We need the piece that keeps the inner rings of two bearings apart on a turning shaft. The bearings are a matched angular contact pair, 50 × 65 × 7 mm, and their facing sides stand 11.5 mm apart. The shaft is 50 mm in diameter, stainless steel 304. The inner rings' side faces reach out to 55 mm.

A second spacer, also stainless 304, separates the outer rings. It has a 60.5 mm bore and stands still while yours turns at up to 60 rpm. The pair gets its light preload only if both spacers are equally long. Four M3 screws clamp the inner rings and your piece endwise, with about 4 kN together. The unit works indoors above a heated stage, so it warms somewhat. We build 60 a year.

Length matters most here: any difference from the outer spacer changes the preload. I turn a plain ring and grind its end faces together with the outer spacer's, to 11.5 mm. Stainless steel 304 matches that spacer and the shaft, so all three grow alike when evenly warmed.

The bore is 50.1 mm, 0.05 mm clear of the shaft on each side, so the ring seats on its faces and not on its bore. The outside is 54.5 mm. That keeps it within the inner rings' 55 mm faces and 3 mm clear of the standing spacer.

The faces are 2.2 mm wide, 361 mm² in area. Under 4 kN they carry 11 MPa, and the ring shortens by less than 0.001 mm (11 × 11.5 / 193,000).

The part in build123d (millimetres):

```python
"""Inner spacer."""

from build123d import *

RIGHT = (1, 0, 0)
BACK = (0, 1, 0)
UP = (0, 0, 1)
CUT = Mode.SUBTRACT
SHAFT_D = 50
TURN_BEARING_W = 7
TURN_BEARING_Z = (-44, -25.5)
PULLEY_HUB_D = SHAFT_D + 4.5


def aimed(point, way):
    """A place at the point whose z runs along the way."""
    across = RIGHT if abs(Vector(way).X) < 0.5 else BACK
    return Plane(point, x_dir=across, z_dir=way).location


def rod(d, length, *points, way=UP, mode=Mode.ADD):
    with Locations(*[aimed(p, way) for p in points or [(0, 0, 0)]]):
        Cylinder(d / 2, length, align=(Align.CENTER, Align.CENTER, Align.MIN), mode=mode)


def bore(d, depth, *points, way=UP):
    rod(d, depth, *points, way=way, mode=CUT)


SPACER_Z = TURN_BEARING_Z[0] + TURN_BEARING_W
SPACER_L = TURN_BEARING_Z[1] - SPACER_Z
outside = PULLEY_HUB_D
inside = SHAFT_D + 0.1
length = SPACER_L

with BuildPart() as sleeve:
    rod(outside, length)
    bore(inside, length)

result = sleeve.part
```
